This part closes the lower end of a telescope tube and carries the main mirror's adjustment. All distances are from the end face of the tube's steel shell, positive into the tube.

The shell is 236 mm inside and 238 mm outside, rolled, so not quite round. It has six 4.5 mm holes, 6 mm in, at 30, 90, 150 degrees and so on. The mirror's carrier has three M6 threaded spring seats 9 mm in, on a 93 mm radius at 0, 120 and 240 degrees. Springs of 10 mm outside diameter, 12 mm long when fitted, push there with 46 N each. M6 adjusting screws pass through them from behind. Three flat pads for M6 locking screws are 7.5 mm in, on the same radius, 20 degrees further round. The carrier is 222 mm across, and its rim too reaches back to 9 mm in. The carrier may move back 2 mm and must then land on something solid.

The tube is stood on this end, at 12 kg. Screw heads, up to 5 mm high on 1.6 mm washers, must not touch the floor. Air should reach the mirror. Make 3,000 a year, for use in dew.

Spigot, floor, bosses and skirt in one piece suit a die casting, in A380 aluminium, painted. The spigot is 235.4 mm across, which leaves 0.6 mm of play for a rolled shell. It is 15 mm long and has six tapped M4 holes behind the shell's own. Its bore, 227.4 mm at the narrowest, clears the carrier by 2.7 mm all round.

The floor is 3.5 mm thick, with its upper face 3 mm behind the shell's end. That gives the springs their 12 mm. Three 7 mm holes pass the adjusting screws. Three bosses, 8.5 mm high, are tapped M6 for the locking screws. Their tips are 5.5 mm into the tube, exactly 2 mm behind the carrier's pads, so the carrier lands on them at the end of its travel.

Behind the floor a skirt reaches back 9.5 mm. Washer and head take 6.6 mm of that, so the tube stands on the skirt and not on its screws. A 60 mm opening in the middle lets air to the mirror. Walls of 2.5 to 4.5 mm fill well. Where floor, skirt and spigot meet, the metal is about 7 mm thick and sets last, so pores may form there; no screw hole runs through it.

CAD program (CadQuery, mm):

```python
"""Rear ring. z = 0 is the skirt's rear edge, 16 mm behind the end face of the shell; z points into the tube."""

import cadquery as cq

SHELL_R = 119
LOWER_T = 1
RING_R, RING_BORE, RING_H, SPIGOT_L, RING_WALL = 121.5, 113.7, 16, 15, 3.5
LOWER_SPIGOT = SHELL_R - LOWER_T - 0.3  # play for a casting in a rolled shell
REAR_END = -478
LOWER_SCREWS = range(30, 390, 60)
SCREW_IN = 6
FOCAL_LENGTH = 1200
MIRROR_T = 25
FOCUS_AT = 530
FOCUS_R = 251
MIRROR_BACK = FOCUS_AT + FOCUS_R + 3 - FOCAL_LENGTH - MIRROR_T  # back of the mirror; like REAR_END, measured along the tube from the axis on which it tips
CORK_T = 2
CELL_R, CELL_ANGLES, LOCK_TURN, FLANGE_TOP, VENT_D = 93, (0, 120, 240), 20, 13, 60
CELL_TRAVEL = 2
LOCK_PAD = 11.5

FLANGE_UNDER = FLANGE_TOP - RING_WALL
LOCK_BOSS = MIRROR_BACK - CORK_T - LOCK_PAD - CELL_TRAVEL - REAR_END - FLANGE_TOP

ring = (
    cq.Workplane("XZ")
    .polyline([
        (RING_R - 1.5, 0),
        (RING_R - 0.4, 1.2),
        (RING_R, RING_H),
        (LOWER_SPIGOT, RING_H),
        (LOWER_SPIGOT - 0.2, RING_H + SPIGOT_L - 1),
        (LOWER_SPIGOT - 0.8, RING_H + SPIGOT_L),
        (RING_BORE + 0.4, RING_H + SPIGOT_L),
        (RING_BORE, RING_H),
        (RING_BORE - 0.2, FLANGE_TOP),
        (VENT_D / 2, FLANGE_TOP),
        (VENT_D / 2 + 0.2, FLANGE_UNDER),
        (RING_R - 4.5, FLANGE_UNDER),
        (RING_R - 4, 0),
    ])
    .close()
    .revolve(360, (0, 0, 0), (0, 1, 0))
)

# rounded corners where the flange meets the ring
for z, radius in [(FLANGE_TOP, 1), (FLANGE_UNDER, 1.5)]:
    ring = (
        ring.edges("%CIRCLE")
        .filter(lambda e: abs(e.Center().z - z) < 0.01 and e.radius() > CELL_R)
        .fillet(radius)
    )

# lock screw bosses
bosses = (
    cq.Workplane("XY", origin=(0, 0, FLANGE_TOP))
    .polarArray(CELL_R, LOCK_TURN, 360, len(CELL_ANGLES))
    .circle(12 / 2)
    .extrude(LOCK_BOSS, taper=3)
)
ring = ring.union(bosses)

# M6 lock screws through the bosses, and 7 mm holes through the flange
for d, turn in [(6, LOCK_TURN), (7, 0)]:
    holes = (
        cq.Workplane("XY")
        .polarArray(CELL_R, turn, 360, len(CELL_ANGLES))
        .circle(d / 2)
        .extrude(RING_H + SPIGOT_L)
    )
    ring = ring.cut(holes)

# M4 screws through the spigot
screw = cq.Workplane("YZ", origin=(RING_BORE - 2, 0, RING_H + SCREW_IN)).circle(4 / 2).extrude(9)
for a in LOWER_SCREWS:
    ring = ring.cut(screw.rotate((0, 0, 0), (0, 0, 1), a))

result = ring
```
